Design the front cross member of a cabinet frame on a mobile robot. It ties the two side rails together, carries the front of the deck and steadies an upright panel of electrical gear.

- Side rails: 40 mm square steel tube, inner faces 396 mm apart, to be joined flush at top and bottom.
- Deck bar on top: aluminium, 40 mm wide and 19 mm thick, with M8 threads right through it 160 mm to each side of the middle. M8 x 20 screws are stocked.
- The deck bar must come off again, but its upper face is covered by the deck, so nothing can be reached from above.
- Panel below: a flange with a hole for one M4 screw from underneath, 25 mm left of the middle. The panel and its gear weigh about 20 kg and stand on their own feet.
- Deck load: a 9 kg cassette.
- 150 a year.

With loads this small, the neighbours choose the section: 40 x 40 x 3 mm S235 tube, sawn to 396 mm, butts flat against the side rails and welds flush.

The deck bar has to be screwed from below, through a hollow tube. A long screw through both walls would squeeze the tube as it is tightened. So each screw clamps the upper wall alone: that wall has a 9 mm hole, and the lower wall a 15 mm one that lets the 13 mm head and its key pass. An M8 x 20 then leaves 17 mm for the aluminium thread.

The panel's M4 thread is tapped straight into the lower wall, 25 mm off the middle. Three millimetres of thread is enough, because the panel stands on its feet and the screw only stops it swaying. All the holes are drilled after the frame is welded, so weld shrinkage doesn't move them.

The model, in build123d:

```python
"""Front rail."""

from build123d import *

TUBE, TUBE_WALL, POST_X, POST_Y = 40, 3, 300, 218  # frame
BAR_BOLTS = [(POST_X, y) for y in (-160, 160)]
ACCESS_HOLE = 15
PANEL_SCREW_Y = 25
CLEAR = {2: 2.4, 3: 3.4, 4: 4.5, 5: 5.5, 6: 6.6, 8: 9, 10: 11}
DOWN = (Align.CENTER, Align.CENTER, Align.MAX)
FLIP = Rot(180, 0, 0)


def drilled(places, d, depth):
    with Locations(*places):
        Cylinder(d / 2, depth, align=DOWN, mode=Mode.SUBTRACT)


CROSS_RAIL_L = 2 * POST_Y - TUBE


def square_tube(plane):
    with BuildSketch(plane) as section:
        RectangleRounded(TUBE, TUBE, TUBE_WALL + 1)
        RectangleRounded(TUBE - 2 * TUBE_WALL, TUBE - 2 * TUBE_WALL, 1, mode=Mode.SUBTRACT)
    return section.sketch


bolts = BAR_BOLTS

with BuildPart() as rail:
    extrude(square_tube(Plane.XZ), amount=CROSS_RAIL_L / 2, both=True)
    for y in {y for x, y in bolts}:  # the screws go in from below and clamp the upper wall alone
        drilled([Pos(0, y, TUBE / 2)], CLEAR[8], TUBE_WALL)
        drilled([Pos(0, y, -TUBE / 2) * FLIP], ACCESS_HOLE, TUBE_WALL)
    drilled([Pos(0, PANEL_SCREW_Y, -TUBE / 2) * FLIP], 4, TUBE_WALL)  # M4: electrical panel

result = rail.part
```
